Design the rotating top of an outrunner motor that drives a drone's propeller. Heights run up from the motor's mounting face.

- Magnet ring: steel, 69 mm outside, 66.4 mm bore, upper edge at 30.5; bonded on. The magnets inside it end at 24.5.
- Below: windings reach height 27 within 29 mm radius, and a fixed 27 mm post, with a 19 mm opening in its top, ends at 28.5.
- Upper bearing: its inner ring, 13.8 mm across, ends at 27 and must be pressed down by this part.
- Shaft: 10.03 mm, pressed in, with a 14 mm head that rests on top at 36.5.
- Propeller hub: sits flat at 36.5. It is 35 mm wide along the line of its screws and tapers to about 19 mm at its two ends, 33.5 mm from the axis. Two M4 screws, 12 mm either side of the axis, reach 6 mm down.

It passes 2.5 N m and 85 N of lift at up to 6,000 rpm. The windings are cooled only by air drawn through the motor. Outdoor use, with rain and spray. 1,200 a year.

Everything here must run true, so the bell is a turned part in 7075, with its vents milled. It is anodised against rain and spray.

A spigot of 66.3 mm, 3 mm deep, centres the magnet ring and leaves a thin film for the glue. In the middle a 13.5 mm boss reaches down to 27 and meets only the bearing's inner ring. Between them the underside lies at 30, which is 3 mm above the windings and 1.5 mm above the post.

The hub sits on a flat of 35 mm. There the metal is 6.5 mm thick, enough for the screws' 6 mm of thread. Torque goes from ring to hub through the bell alone, and the shaft's head takes the lift. From the flat the crown slopes down to the rim, which saves mass where little is needed.

Six vents between radii of 19 and 29.5 mm measure about 1,200 mm². The hub lies over some 470 mm² of that, with a gap of about 3 mm at most, so about 720 mm² is open to the air above. The six spokes left are 6 mm wide, with 2.5 mm corners so that no crack starts there.

The model, in FreeCAD:

```python
"""Motor bell."""

import FreeCAD as App
import Part
from FreeCAD import Vector

LEAD_IN = 0.5
GLUE_GAP = 0.08
BEARING_BORE = 10
BEARING_SPAN = 27
RING_D = 69
RING_BORE = 66.4
RING_TO = 30.5
BELL_SPIGOT, BELL_RIM, BELL_TOP, BELL_FLAT_D, BELL_UNDER, BELL_ROOM_D, BELL_BOSS_D = 3, 32, 36.5, 35, 30, 63, 13.5
VENTS, VENT_FROM, VENT_TO, SPOKE_W, VENT_CORNER = 6, 19, 29.5, 6, 2.5
HUB_SCREW_R = 12
HUB_HOLES = [(0, HUB_SCREW_R), (0, -HUB_SCREW_R)]


def section(*points):
    """A closed outline of straight lines: the half section of a turned piece."""
    corners = [Vector(x, 0, z) for x, z in points]
    return Part.Face(Part.makePolygon(corners + corners[:1]))


def bore(shape, x, y, top, diameter, depth, lead_in=0.0):
    """A flat-bottomed hole down from (x, y, top)."""
    shape = shape.cut(Part.makeCylinder(diameter / 2, depth, Vector(x, y, top - depth)))
    if lead_in:
        shape = shape.cut(Part.makeCone(diameter / 2, diameter / 2 + lead_in, lead_in, Vector(x, y, top - lead_in)))
    return shape


def bell_vents():
    ring = Part.makeCylinder(VENT_TO, BELL_TOP).cut(Part.makeCylinder(VENT_FROM, BELL_TOP))
    for i in range(VENTS):
        spoke = Part.makeBox(2 * VENT_TO, SPOKE_W, BELL_TOP, Vector(0, -SPOKE_W / 2, 0))
        ring = ring.cut(spoke.rotated(Vector(0, 0, 0), Vector(0, 0, 1), i * 360 / VENTS))
    vents = []
    for vent in ring.Solids:
        upright = [e for e in vent.Edges if e.BoundBox.ZLength > BELL_TOP / 2]
        vents.append(vent.makeFillet(VENT_CORNER, upright))
    return vents


spigot, low = (RING_BORE - GLUE_GAP) / 2, RING_TO - BELL_SPIGOT
bell = section((0, BEARING_SPAN), (BELL_BOSS_D / 2, BEARING_SPAN), (BELL_BOSS_D / 2, BELL_UNDER), (BELL_ROOM_D / 2, BELL_UNDER), (BELL_ROOM_D / 2, low),
               (spigot - LEAD_IN, low), (spigot, low + LEAD_IN), (spigot, RING_TO), (RING_D / 2, RING_TO), (RING_D / 2, BELL_RIM), (BELL_FLAT_D / 2, BELL_TOP), (0, BELL_TOP)
               ).revolve(Vector(0, 0, 0), Vector(0, 0, 1), 360)
for vent in bell_vents():
    bell = bell.cut(vent)
bell = bore(bell, 0, 0, BELL_TOP, BEARING_BORE, BELL_TOP, LEAD_IN)
for x, y in HUB_HOLES:
    bell = bore(bell, x, y, BELL_TOP, 4, BELL_TOP)

result = bell.removeSplitter()
Part.show(result)
```
